A hub carries three blade arms round the wire in a handheld stripper, at 10,000 rpm; 5,000 are needed a year. Measured forward from the front bearing, it sits on a 6 mm shaft that ends at 20 mm, with a flat from 15 to 20; a link ring of 9 mm bore turns on it from 8.8 to 13.8, kept by a circlip; and the arms, 4.96 mm wide, swing over 2.5 mm springs at 36.2, on 2 x 12 mm pins at 33, 7 mm off the axis, with soles down to 4.3 mm and tails, hollowed to 5.5 mm radius, from 14.5 to 29.7. Wire of 3.0 mm passes through into the shaft; blades and ring lie 19 mm either side of the pins; each tail pulls outward with 22 N, the wire forward with 20 N, and a jam twists with 0.12 N m, inside a dusty 24 mm guard bore.

The hub's rims and bore share one axis, so it is turned from free-cutting steel, with bore and rims in one chucking.

- **Flange, 20 mm:** 7 mm off the axis its chord is 2 × √(10² − 7²) = 14.3 mm, so the 12 mm pins end inside it. An error in a pivot's place shows double at the blade, so these holes are held to a position of 0.05 mm.
- **Slots, 5 mm wide:** they leave the arms 0.04 mm of play, and their floors lie 0.3 mm under the soles. They run out over a 7.5 mm waist, so the cutter passes straight through.
- **Boss, 11 mm:** the tails rest on it. Its 2.5 mm wall holds an M2.5 set screw on the shaft's flat. Only that screw's friction resists the 20 N, which is to be tested.
- **Sleeve, 8.96 mm:** the link ring turns on it, ahead of a circlip groove.
- **Bore, 3.5 mm:** it passes a 3.0 mm wire and is countersunk in front.

The model, in OpenSCAD:

```openscad
// Hub. x runs rearward from the tip of the tool's nose; the front bearing's face is at x = 64.

$fn = 96;

ARMS = 3;
HUB_X = 25.5;
COLLAR_X = 28;
WAIST_X = 33.5;
BOSS_X = 41;
SLEEVE_X = 50;
HUB_D = 20;
HUB_NOSE_D = 9;
WAIST_D = 7.5;
HUB_BOSS_D = 11;
WIRE_BORE = 3.5;
LEAD_IN = 0.8;
SOCKET_X = 43;
SET_SCREW_X = 46.5;
SET_SCREW_D = 2.5;
EDGE = 0.3;
SLOT_W = 5;
SLOT_FLOOR = 4;
SLOT_CORNER = 1.6;
PIVOT_X = 31;
PIVOT_R = 7;
PIN_SEAT = 1.98;
LINK_L = 5;
LINK_BORE = 9;
LINK_FLOAT = 0.2;
SLEEVE_D = LINK_BORE - 0.04;
CLIP_X = SLEEVE_X + LINK_L + LINK_FLOAT;
CLIP_GROOVE = 8.6;
CLIP_SLOT = 1.1;
BEARING_XS = [64, 156];
BEARING_BORE = 6;
DRILL_POINT = 118;
PITCHES = [for (k = [0 : ARMS - 1]) 360 / ARMS * k];
eps = 0.01;

// A round body about x, from its outline [x, r].
module turned(points) {
    rotate([0, 90, 0])
        rotate_extrude()
            polygon([for (p = points) [p[1], p[0]]]);
}

module body() {
    end_x = BEARING_XS[0];
    drill_l = (BEARING_BORE - WIRE_BORE) / 2 / tan(DRILL_POINT / 2);
    turned([
        // outside, from the nose to the bearing
        [HUB_X, HUB_NOSE_D / 2],
        [COLLAR_X, HUB_NOSE_D / 2],
        [COLLAR_X, HUB_D / 2],
        [WAIST_X, HUB_D / 2],
        [WAIST_X, WAIST_D / 2],
        [BOSS_X, WAIST_D / 2],
        [BOSS_X, HUB_BOSS_D / 2],
        [SLEEVE_X, HUB_BOSS_D / 2],
        [SLEEVE_X, SLEEVE_D / 2],
        [CLIP_X, SLEEVE_D / 2],
        [CLIP_X, CLIP_GROOVE / 2],
        [CLIP_X + CLIP_SLOT, CLIP_GROOVE / 2],
        [CLIP_X + CLIP_SLOT, SLEEVE_D / 2],
        [end_x - EDGE, SLEEVE_D / 2],
        [end_x, SLEEVE_D / 2 - EDGE],
        // bore, back to the nose
        [end_x, BEARING_BORE / 2 + EDGE],
        [end_x - EDGE, BEARING_BORE / 2],
        [SOCKET_X, BEARING_BORE / 2],
        [SOCKET_X - drill_l, WIRE_BORE / 2],
        [HUB_X + LEAD_IN, WIRE_BORE / 2],
        [HUB_X, WIRE_BORE / 2 + LEAD_IN]
    ]);
}

module slot() {
    translate([HUB_X - eps, 0, 0])
        rotate([90, 0, 90])
            linear_extrude(WAIST_X - HUB_X + 2 * eps)
                translate([-SLOT_W / 2, SLOT_FLOOR])
                    offset(r = SLOT_CORNER)
                        offset(delta = -SLOT_CORNER)
                            square([SLOT_W, HUB_D]);
}

module pin_seat() {
    translate([PIVOT_X, 0, PIVOT_R])
        rotate([90, 0, 0])
            cylinder(d = PIN_SEAT, h = HUB_D, center = true);
}

module set_screw() {
    translate([SET_SCREW_X, 0, -HUB_BOSS_D])
        cylinder(d = SET_SCREW_D, h = HUB_BOSS_D);
}

difference() {
    body();
    for (turn = PITCHES)
        rotate([turn, 0, 0]) {
            slot();
            pin_seat();
        }
    set_screw();
}
```
